- Tells a pump's controller that a piston is down, by breaking the beam of a slotted optical sensor.
- Datum: ball screw's axis and the underside of the ball nut's flange, with the piston at its lower stop. From there the nut rises 16 mm without turning.
- It rides under that flange, which has two M3 screws at x = ±10.5.
- Sensor, fixed: slot 5 mm wide, centred at y = 43, open upward, with its mouth at z -13 and its floor at z -22. The beam crosses it along y, at x = 0.
- The ball screw, with its nut, is in place first. The flag then goes on from below, over the screw's Ø11.5 collar.
- Under it, the heads of the bearing cap's screws reach z -6.8 within 19 mm of the axis.
- No load but its own weight, at 2 mm/s; some grease.
- 600 a year.

The sensor stands 43 mm out and well below the nut, so the flag has to reach outward and then down. Laser-cut 304 sheet, 1 mm thick, does that with one fold.

A Ø28 ring lies under the nut's flange and shares its two screws. Its bore is Ø12.5, which passes the screw's collar with 0.5 mm all round; a bore made for the Ø8 screw alone could not be fitted from below.

The arm is 6 mm wide and ends in a vane folded down at y = 43, with 2 mm of air to each side of the slot. The vane reaches 17.5 mm below the nut's flange. At the lower stop its end is therefore 4.5 mm inside the slot and 4.5 mm above its floor: deep enough to break a beam in the slot's upper half, with no risk of striking. It leaves the slot after 4.5 mm of upward travel.

The flat part is only 1 mm thick, so it stays well above the bearing cap's screws.

CAD program (FreeCAD, mm):

```python
"""Home flag. z = 0 is the underside of its flat part, 1 mm below the underside of the nut's flange."""

import FreeCAD as App
import Part
from FreeCAD import Vector

M3 = (3, 0.5)
CLEAR = {M3: 3.4}
NUT_SCREWS = 21
FLAG_T, FLAG_D, FLAG_BORE = 1, 28, 12.5
FLAG_R, FLAG_W, FLAG_DROP = 43, 6, 17.5

NUT_SCREW_PLACES = [Vector(NUT_SCREWS / 2, 0, 0), Vector(-NUT_SCREWS / 2, 0, 0)]


def folded(corners, t):
    """Section of a sheet whose outer face runs anticlockwise through the corners; the inside radius is t."""
    start, bend, end = corners  # the bend is square
    u = (start - bend).normalize()
    v = (end - bend).normalize()
    centre = bend + (u + v) * (2 * t)
    out = (u + v).normalize() * -1
    outer = [centre - v * (2 * t), centre + out * (2 * t), centre - u * (2 * t)]
    inner = [centre - u * t, centre + out * t, centre - v * t]
    edges = [
        Part.LineSegment(start, outer[0]),
        Part.Arc(*outer),
        Part.LineSegment(outer[2], end),
        Part.LineSegment(end, end + u * t),
        Part.LineSegment(end + u * t, inner[0]),
        Part.Arc(*inner),
        Part.LineSegment(inner[2], start + v * t),
        Part.LineSegment(start + v * t, start),
    ]
    return Part.Face(Part.Wire([e.toShape() for e in edges]))


y = FLAG_R + FLAG_T / 2
x = -FLAG_W / 2
section = folded([Vector(x, y, FLAG_T - FLAG_DROP), Vector(x, y, FLAG_T), Vector(x, 0, FLAG_T)], FLAG_T)

part = Part.makeCylinder(FLAG_D / 2, FLAG_T)
part = part.fuse(section.extrude(Vector(FLAG_W, 0, 0))).removeSplitter()

holes = [Part.makeCylinder(FLAG_BORE / 2, FLAG_T + 2, Vector(0, 0, -1))]
for place in NUT_SCREW_PLACES:
    holes.append(Part.makeCylinder(CLEAR[M3] / 2, FLAG_T + 2, place - Vector(0, 0, 1)))

result = part.cut(holes).removeSplitter()
Part.show(result)
```
